- Carries a floating test body on an air film, with no rubbing at any attitude. Two a year.
- Datum: the flat plate that it stands on, and the vertical axis.
- Ball: radius 100.00 mm, centre 112 mm above the plate. Its surface ends at a flat face 24 mm above the centre. It tilts 30° every way and turns endlessly.
- Plate: 200 mm across, with a 20 mm vent in the middle and six M5 screws from below on a 100 mm circle. An 8 mm wide air channel at 87 mm radius, sealed on both sides, supplies 5.5 bar.
- Metering inserts: 3 mm diameter, 4 mm long, 0.2 mm bore. No air pocket may remain between insert and film.
- Load: 1,334 N down; up to 750 N sideways for a moment.
- The ball rests in it when the air is off. Clean, dry room.

The seat must stay under the ball at full tilt. The ball's surface ends 14° above its equator, so at 30° it covers up to 74° off the pole. I end the seat at 68° and start it at 25°, at the edge of an 84 mm bore. Its 21,500 mm² of projected area needs 0.62 bar on average.

The seat's radius is 100.04 mm, which leaves room for the film. The cup is 76 mm high and clears the ball's tilted flat face by about 7 mm; a 2 mm radius rounds the inner rim.

Twenty-four inserts sit at 54° off the pole, square to the seat. Each is bonded on a shoulder in a 3.03 mm reamed hole and lapped flush, so no pocket is left. Vertical 5 mm holes at 87 mm radius feed them from the channel.

Aluminium 6061 is turned and drilled, and the seat is ground, hard-anodised and lapped. The hard coat takes the contact when the air is off.

The part in FreeCAD (millimetres):

```python
"""Bearing cup."""

import math

import FreeCAD as App
import Part
from FreeCAD import Vector

SPHERE_R = 100
FILM = 0.04
CUP_D = 200
CUP_H = 76
CUP_FLOOR = 12
CUP_RIM_R = 2
CUP_BORE = 84
JETS = 24
JET_ANGLE = 54
JET_D = 3
JET_L = 4
JET_PLAY, JET_WAY = 0.03, (2.5, 9)  # each jet is bonded on a shoulder and lapped flush with the seat: with no pocket behind it the film damps itself and can't hammer
FEED_R = 87
FEED_D = 5
CUP_CIRCLE = 100
PITCHES = {2.5: 0.45, 3: 0.5, 4: 0.7, 5: 0.8, 6: 1, 8: 1.25, 12: 1.75}
Z = Vector(0, 0, 1)
POINT = math.tan(math.radians(31))  # a 118 degree drill's point, for each mm of radius


def polar(r, azimuth, z=0):
    """The point r out at that azimuth."""
    a = math.radians(azimuth)
    return Vector(r * math.cos(a), r * math.sin(a), z)


def circle(d, count, z=0, start=0):
    return [polar(d / 2, start + 360 * k / count, z) for k in range(count)]


def drilled(d, depth, mouth=0, mouth_depth=0):
    """The tool for a hole from the origin along z, with a wider mouth if given."""
    if mouth:
        side = [(mouth / 2, -0.6), (mouth / 2, mouth_depth), (d / 2, mouth_depth)]
    else:
        side = [(d / 2, -0.6)]
    shape = [(0, -0.6), *side, (d / 2, depth), (0, depth + POINT * d / 2), (0, -0.6)]
    outline = Part.makePolygon([Vector(r, 0, z) for r, z in shape])
    return Part.Face(outline).revolve(Vector(0, 0, 0), Z, 360)


def tapped(m, depth):
    pitch = PITCHES[m]
    return drilled(round(m - pitch, 1), round(depth + 1.5 * pitch + 0.2, 1), m, depth)


SEAT_R, SEAT_CENTRE = SPHERE_R + FILM, CUP_FLOOR + SPHERE_R


def seat_height(r):
    return SEAT_CENTRE - math.sqrt(SEAT_R ** 2 - r ** 2)


rim_z = CUP_H - CUP_RIM_R
rim_crest = math.sqrt((SEAT_R + CUP_RIM_R) ** 2 - (SEAT_CENTRE - rim_z) ** 2)
rim_radius = rim_crest * SEAT_R / (SEAT_R + CUP_RIM_R)  # where the seat runs into the rounded rim
rim_half = math.atan2(rim_crest, SEAT_CENTRE - rim_z) / 2
seat_mid = (rim_radius + CUP_BORE / 2) / 2

# The half section of the cup
crest = Vector(rim_crest, 0, CUP_H)
rim_middle = Vector(rim_crest - CUP_RIM_R * math.sin(rim_half), 0, rim_z + CUP_RIM_R * math.cos(rim_half))
rim_end = Vector(rim_radius, 0, seat_height(rim_radius))
seat_middle = Vector(seat_mid, 0, seat_height(seat_mid))
seat_end = Vector(CUP_BORE / 2, 0, seat_height(CUP_BORE / 2))
corners = [
    seat_end,
    Vector(CUP_BORE / 2, 0, 0.5),
    Vector(CUP_BORE / 2 + 0.5, 0, 0),
    Vector(CUP_D / 2 - 0.5, 0, 0),
    Vector(CUP_D / 2, 0, 0.5),
    Vector(CUP_D / 2, 0, CUP_H - 4),
    Vector(CUP_D / 2 - 4, 0, CUP_H),
    crest,
]
edges = [Part.LineSegment(a, b).toShape() for a, b in zip(corners, corners[1:])]
edges.append(Part.Arc(crest, rim_middle, rim_end).toShape())
edges.append(Part.Arc(rim_end, seat_middle, seat_end).toShape())
cup = Part.Face(Part.Wire(edges)).revolve(Vector(0, 0, 0), Z, 360)

screw = tapped(5, 11.5)
CUP_SCREWS = [screw.translated(p) for p in circle(CUP_CIRCLE, 6)]

jet = drilled(*JET_WAY, JET_D + JET_PLAY, JET_L)  # reamed as deep as a jet is long; a lead-in would be a pocket, so the jets have it
CUP_JETS = []
for k in range(JETS):
    turn = App.Rotation(Z, (k + 0.5) * 360 / JETS) * App.Rotation(Vector(0, 1, 0), 180 - JET_ANGLE)
    at = Z * SEAT_CENTRE + turn.multVec(Z) * SEAT_R
    CUP_JETS.append(jet.transformed(App.Placement(at, turn).toMatrix()))

feed = drilled(FEED_D, round(SEAT_CENTRE - math.cos(math.radians(JET_ANGLE)) * (SEAT_R + JET_WAY[1])))
CUP_FEEDS = [feed.translated(p) for p in circle(2 * FEED_R, JETS, start=180 / JETS)]

result = cup.cut(CUP_SCREWS + CUP_FEEDS + CUP_JETS)
Part.show(result)
```
